This is the front wall of the pull-out bin that collects regrind under a granulator. It also carries the suction tube.

Datum: the chamber's front face, and the top of the bin's rails. The bin's shell has a floor 50 mm wide, 204 mm below the rails, from 52 to 120 mm behind the face. Its sides flare to 268 mm wide at 19 mm below the rails.

The tube is 40 mm across and slides in a collar of 45 mm outside and 40.4 mm bore, which stands square on your part. Its axis rises forward at 45° through a point 32 mm ahead and 73 mm below, and 120 mm of tube stands out. Hands lean on it: allow 80 N at the end, or 9.6 N m.

The screen cradle's front plate is flush with the chamber's face, its lower edge 22 mm above the rails. It sinks 18 mm as its knob is unscrewed, with the bin still in; chips must not escape there.

Colours change often, and no coating may get into the regrind. 300 a year.

The wall has to close the bin, lap the sinking cradle and aim a tube at the floor. I fold it from one piece of stainless sheet, which needs no paint that could wear into the regrind.

From the top, an upright band 68 mm high stands 2 mm ahead of the cradle's plate and ends 1 mm above its lower edge. As the cradle sinks it slides down behind this band, so the gap stays covered.

Next the sheet runs 69 mm outward and down at 45°. This is the tube's seat, square to its axis, and the axis meets the floor about 98 mm back, where regrind gathers. The 41 mm hole clears the collar's bore and leaves 2 mm of the collar's wall on the sheet all round for its weld.

The last panel returns at 46° to the floor, so chips slide toward the tube's mouth. The edges narrow with the shell, from 268 to 50 mm.

The sheet is 2 mm thick because of the hand on the tube. In bending it is eight times as stiff as 1 mm.

The part in build123d (millimetres):

```python
"""Bin front."""

import math
from build123d import *

SIDES = (-1, 1)
HANGS = (Align.CENTER, Align.CENTER, Align.MAX)


def sin(angle):
    return math.sin(math.radians(angle))


def cos(angle):
    return math.cos(math.radians(angle))


def tan(angle):
    return math.tan(math.radians(angle))


def polar(radius, angle):
    return radius * cos(angle), radius * sin(angle)


def heading(a, b):
    return math.degrees(math.atan2(b[1] - a[1], b[0] - a[0]))


def slant(x, a, b):
    """A place at a, on the face that runs from a to b in the side view."""
    return Pos(x, *a) * Rot(heading(a, b), 0, 0)


def about(points, origin):
    return [(u - origin[0], v - origin[1]) for u, v in points]


def lifted(places, by):
    return [place * Pos(0, 0, by) for place in places]


def beside(points, by, closed=False):
    """The line that runs to the left of the given one."""
    line = []
    for k, point in enumerate(points):
        before = heading(points[k - 1], point) if k or closed else heading(point, points[1])
        after = heading(point, points[(k + 1) % len(points)]) if k < len(points) - 1 or closed else before
        turn = (after - before + 180) % 360 - 180
        du, dv = polar(by / cos(turn / 2), before + turn / 2 + 90)
        line.append((point[0] + du, point[1] + dv))
    return line


def nearest(sketch, *points):
    return [sketch.vertices().sort_by_distance((*point, 0))[0] for point in points]


def folded(points, thickness, radius):
    """Section of a folded sheet: one face follows the points, and the metal lies to their left."""
    other = beside(points, thickness)
    with BuildSketch() as section:
        Polygon(*points, *other[::-1], align=None)
        for k in range(1, len(points) - 1):
            left = sin(heading(points[k], points[k + 1]) - heading(points[k - 1], points[k])) > 0
            inside, outside = (other[k], points[k]) if left else (points[k], other[k])
            fillet(nearest(section, inside), radius)
            fillet(nearest(section, outside), radius + thickness)
    return section.sketch


def drill(piece_at, places, d, depth, start=0):
    """Holes in the piece that lies at piece_at, from start to depth below each place."""
    with Locations(*[piece_at.inverse() * place for place in lifted(places, -start)]):
        Cylinder(d / 2, depth - start, align=HANGS, mode=Mode.SUBTRACT)


CHAMBER_W = 270
RAIL_TOP = 403
BIN_W = CHAMBER_W - 2
BIN_FLOOR_W = 50
BIN_TOP = 426
BIN_KNEE = 384
BIN_FLOOR = 199
BIN_FACE = -4  # the front laps the cradle's, which sinks behind it for the whole of its screw's thread
BIN_BROW, BIN_NOSE, BIN_FLOOR_Y = (BIN_FACE, 358), (-53, 309), (52, 120)
BIN_LAND = 3
BIN_FRONT_T = 2  # it takes a hand's weight on the tube
COLLAR_BORE = 40.4
COLLAR_FROM_NOSE = 30
BIN_AT = Pos(0, 0, RAIL_TOP)
BIN_FRONT = about([(BIN_FACE, BIN_TOP), BIN_BROW, BIN_NOSE, (BIN_FLOOR_Y[0], BIN_FLOOR)], (0, RAIL_TOP))
BIN_HALF = about([(BIN_FLOOR_W / 2, BIN_FLOOR), (BIN_W / 2, BIN_KNEE)], (0, RAIL_TOP))
COLLAR_AT = slant(0, BIN_NOSE, BIN_BROW) * Pos(0, COLLAR_FROM_NOSE, 0)


def both_sides(half):
    return [*[(-u, v) for u, v in half[::-1]], *half]


def bin_end(line, thickness, bend):
    """An end of the bin. It narrows with the shell, but runs straight through its bends."""
    (floor_x, floor_z), (knee_x, knee_z) = BIN_HALF
    with BuildPart() as end:
        for a, b in zip(line, line[1:]):
            first, last = [min(knee_x, floor_x + (z - floor_z) / tan(heading(*BIN_HALF))) for _, z in (a, b)]
            knee = [(knee_x, a[1] - knee_z)] if a[1] > knee_z > b[1] else []
            with BuildSketch(Plane(slant(0, a, b))):
                Polygon(*both_sides([*[(first, s * BIN_LAND) for s in SIDES], *knee, *[(last, math.dist(a, b) + s * BIN_LAND) for s in SIDES]]), align=None)
            extrude(amount=bend + thickness, both=True)
        extrude(Plane.YZ * folded(line, thickness, bend), BIN_W, both=True, mode=Mode.INTERSECT)
    return end.part


with BuildPart() as front:
    add(bin_end(BIN_FRONT, BIN_FRONT_T, BIN_FRONT_T))
    drill(BIN_AT, [COLLAR_AT], COLLAR_BORE + 0.6, 2 * BIN_FRONT_T, -BIN_FRONT_T)

result = front.part
```
